This part closes the rear of a box-shaped vacuum chamber in a freeze dryer and carries everything that passes through there. The chamber's end is a 6 mm stainless wall, 384 x 364 mm inside with 12 mm corners, and 396 x 376 mm outside. Its centre is at x = 0, z = 487, with z measured from the bench.

These sit in it for good, vacuum-tight, by outside diameter:
- four sleeves for cold tubes, 16 mm, at x ±115, z 382 and x ±135, z 415
- vacuum pipe, 19.05 mm, at x 0, z 410
- boss for the sensor leads, 14 mm, at x -140, z 645
- air tube, 6 mm, at x 110, z 505

The atmosphere presses on the outside with 0.1 MPa. Pipes and lagging fill the space behind, so there's no room for ribs. Because of the holes, keep the general stress under a third of yield. The inside meets water vapour and a little acetonitrile. 300 a year.

Without ribs, thickness alone must carry the atmosphere. As a plate held at its edges, 10 mm sees 0.31 x 0.1 x 370² / 10² = 42 MPa. A third of the yield of 304 is about 70 MPa, so there is something in hand for the holes. At the walls' 6 mm it would be 118 MPa.

The plate is flat stainless 304, like the chamber it is welded to, laser-cut and then passivated with it. It measures 390 x 370 mm with 15 mm corners, so its edge runs along the middle of the chamber's wall. It rests on the inner 3 mm, and the outer 3 mm form a step for the weld bead.

Each hole is 0.2 to 0.3 mm larger than the tube or boss it takes: 16.3, 19.3, 14.3 and 6.2 mm. That lets the parts slip in, yet leaves a gap small enough to weld tight. The 6.2 mm hole is drilled.

The model, in FreeCAD:

```python
"""Back plate."""

import FreeCAD as App
import Part
from FreeCAD import Vector

AXIS = 487
ROOM_W = 384
ROOM_H = 364
ROOM_R = 12
PLATE = 6
BACK_T = 10
WALL = ROOM_W / 2 + PLATE
PORT_D = 19.05
VACUUM, FEEDTHROUGH, BLADDER_PORT = (0, 410), (-140, 645), (110, 505)
BREAK_D = 16
CHANNEL_PITCH = 30
CHANNELS = 10
SHELF_PORT_X, SHELF_TUBE_Z = CHANNEL_PITCH * (CHANNELS - 1) / 2, 415
COIL_Z = 382
COIL_PITCH = 46
COIL_PASSES = 6
COIL_X = COIL_PITCH * (COIL_PASSES - 1) / 2
COLD_PORTS = [(s * x, z) for x, z in ((COIL_X, COIL_Z), (SHELF_PORT_X, SHELF_TUBE_Z)) for s in (-1, 1)]
AFT = Vector(0, 1, 0)


def holes(points, axis, d, depth):
    return [Part.makeCylinder(d / 2, depth, point, axis) for point in points]


width, height = 2 * WALL - PLATE, ROOM_H + PLATE
plate = Part.makeBox(width, BACK_T, height, Vector(-width / 2, 0, AXIS - height / 2))
corners = [e for e in plate.Edges if abs(e.Length - BACK_T) < 1e-6]
plate = plate.makeFillet(ROOM_R + PLATE / 2, corners)

cuts = holes([Vector(x, 0, z) for x, z in COLD_PORTS], AFT, BREAK_D + 0.3, BACK_T)
for (x, z), d in ((VACUUM, PORT_D + 0.25), (FEEDTHROUGH, 14.3), (BLADDER_PORT, 6.2)):
    cuts += holes([Vector(x, 0, z)], AFT, d, BACK_T)

result = plate.cut(cuts)
Part.show(result)
```
